Your part pulls a robotic finger's middle joint closed. It connects a bell crank to the middle phalanx, pin to pin over 32.6 mm.

Both ends work in slots 2.6 mm wide, and no slot comes closer to its pin than 3.1 mm. The pins are stainless, 1.97 mm across. Each runs in a bronze bush, 2.97 mm outside and 2.5 mm long, which will be bonded into your part. On the way the link passes a notch 3.2 mm wide; with the joint fully bent, the notch's floor comes within 1.7 mm of the line between the pins.

The pull reaches 290 N when the motor stalls; pushing open takes far less. Keep the part light, since it moves with the finger. Bushes and pins are pushed in from one side. 80 a year, for dry indoor use.

A straight two-eyed bar does this job, milled flat from aluminium 6061-T6.

It is 2.5 mm thick throughout, as long as the bushes, and has 0.1 mm of play in the slots. The eyes are 4.8 mm across with 3 mm holes. That leaves 0.9 mm of metal round each bush and 0.7 mm to the nearest end of a slot. An eye is the weakest place: two sides of about 2.1 mm² each share 290 N, or 69 MPa, far below the alloy's 276 MPa.

The bar between them is only 2.2 mm wide, so it keeps 0.6 mm off the notch's floor with the joint fully bent. Its 5.5 mm² see 53 MPa.

The holes are 0.03 mm larger than the bushes, as bonding wants. They are chamfered on the side that bushes and pins come from, and the eyes' rims are chamfered to enter their slots.

CAD program (FreeCAD, mm):

```python
"""Coupler link. From the bell crank to the middle phalanx."""

import math

import FreeCAD as App
import Part
from FreeCAD import Vector

LEAD_IN = 0.3
CRANK_AT = (-13.5, 13.5)  # the bell crank's pivot as (y, z) from the knuckle's, with the finger straight
CRANK_OUT = (8, 3.5)
MIDDLE_LUG = (-5.2, 5.6)
LENGTHS = {"": (44, 26), "little": (31, 21.5), "thumb": (44, 33)}  # proximal and middle phalanx
LINK_T = 2.5
LINK_W = 2.2
LINK_BUSH_D = 3
BUSHED_EYE_R = 2.4
X = Vector(1, 0, 0)


def block(x, y, z):
    """A box between two limits on each axis."""
    return Part.makeBox(abs(x[1] - x[0]), abs(y[1] - y[0]), abs(z[1] - z[0]), Vector(min(x), min(y), min(z)))


def bore(shape, at, way, d, depth, lead_in=0.0):
    shape = shape.cut(Part.makeCylinder(d / 2, depth, at, way))
    if lead_in:
        shape = shape.cut(Part.makeCone(d / 2 + lead_in, d / 2, lead_in, at, way))
    return shape


def make_eye(z, r, thick, side):
    """A disc whose chamfered rims lead it into its fork."""
    # The profile starts on the bar's side (1 up, -1 down), so the seam lies inside the bar.
    h = thick / 2
    points = [(-h, 0), (-h, r - LEAD_IN), (-h + LEAD_IN, r), (h - LEAD_IN, r), (h, r - LEAD_IN), (h, 0), (-h, 0)]
    profile = Part.Face(Part.makePolygon([Vector(px, 0, z + side * pr) for px, pr in points]))
    return profile.revolve(Vector(0, 0, z), X, 360)


def plus(a, b):
    return (a[0] + b[0], a[1] + b[1])


def coupler_length(kind):
    return math.dist(plus(CRANK_AT, CRANK_OUT), plus((0, LENGTHS[kind][0]), MIDDLE_LUG))


def link_bar(length):
    return block((-LINK_T / 2, LINK_T / 2), (-LINK_W / 2, LINK_W / 2), (0, length))


kind = ""
length = coupler_length(kind)

link = link_bar(length)
for z, side in ((0, 1), (length, -1)):
    link = link.fuse(make_eye(z, BUSHED_EYE_R, LINK_T, side)).removeSplitter()
    # led in on the side that its pin comes from
    link = bore(link, Vector(LINK_T / 2, 0, z), -X, LINK_BUSH_D, LINK_T, LEAD_IN)

result = link
Part.show(result)
```
